Please design the wall between the server's two power supplies. It guides both and gives the left one's latch something to catch on.

Coordinates: x from the server's middle, y forward from the rear edge, z up from the underside. The supplies' facing sides are at x 146.7 and 148.3. Both run from y 4 to 189 and z 4 to 44. The left supply's latch tooth reaches x 147.8, at y 9.2 to 15.2 and z 16 to 32; a 60 N rearward tug must not free it.

The floor's top is at z 1, with 3.1 mm holes at x 153.5, y 25 and 165. A pressed rib begins at x 159.3. Overhead is a steel roof from z 44.4 to 45.4, with a slot 1.4 × 10.4 mm centred at x 147.5, y 30. The rear wall's inner face is at y 5. Quantity: 30,000 a year.

Only 1.6 mm separates the supplies, so 1 mm sheet at x 147.5 leaves 0.3 mm on each side. Galvanised steel is stiff enough at that thickness and can hold the latch; a moulded wall this thin would not take the tug as well.

The part is a stamped angle. Its foot turns right, over the two floor holes for rivets, and ends at x 158.5, just short of the rib. A wall held only at the foot could lean into a bay, so a 10 mm tab on the top edge enters the roof's slot. The rest of the edge stops 0.2 mm below the roof.

The latch window runs from y 8.5 to 17 and z 14 to 34. That leaves 3.3 mm of steel behind the tooth, which sees about 83 MPa at 60 N. The wall starts at y 5.2, clear of the rear wall, and runs the full length of the supplies.

The model, in CadQuery:

```python
"""Supply divider."""

import cadquery as cq

T = 1
RIVET_HOLE = 3.1
REAR_Y = 4
SUPPLY, SUPPLY_Z, DIVIDER_X = (68, 185, 40), 4, 147.5
SUPPLY_FRONT = REAR_Y + SUPPLY[1]
SUPPLY_ROOF = SUPPLY_Z + SUPPLY[2] + 0.4
SUPPLY_WINDOW = ((8.5, 17), (14, 34))

back = REAR_Y + T + 0.2
left, right = DIVIDER_X - T / 2, DIVIDER_X + T / 2
foot_end = DIVIDER_X + 11
top = SUPPLY_ROOF - 0.2
bend_x, bend_z = DIVIDER_X + 1.5 * T, 3 * T

# Bent sheet: a foot on the tray and an upright wall
divider = (
    cq.Workplane("XZ", origin=(0, back, 0))
    .moveTo(foot_end, T)
    .lineTo(bend_x, T)
    .tangentArcPoint((left, bend_z), relative=False)
    .lineTo(left, top)
    .lineTo(right, top)
    .lineTo(right, bend_z)
    .tangentArcPoint((bend_x, 2 * T), relative=False)
    .lineTo(foot_end, 2 * T)
    .close()
    .extrude(-(SUPPLY_FRONT - back))
)

# Tab through the supply roof
tab = cq.Workplane("XY", origin=(DIVIDER_X, 30, SUPPLY_ROOF - 1)).box(
    T, 10, T + 1, centered=(True, True, False)
)
divider = divider.union(tab)

# Window in the wall
(y0, y1), (z0, z1) = SUPPLY_WINDOW
window = cq.Workplane("XY", origin=(DIVIDER_X, (y0 + y1) / 2, (z0 + z1) / 2)).box(
    3 * T, y1 - y0, z1 - z0
)
divider = divider.cut(window)

# Rivet holes in the foot
rivet_holes = (
    cq.Workplane("XY")
    .pushPoints([(DIVIDER_X + 6, y) for y in (25, 165)])
    .circle(RIVET_HOLE / 2)
    .extrude(3)
)
divider = divider.cut(rivet_holes)

result = divider
```
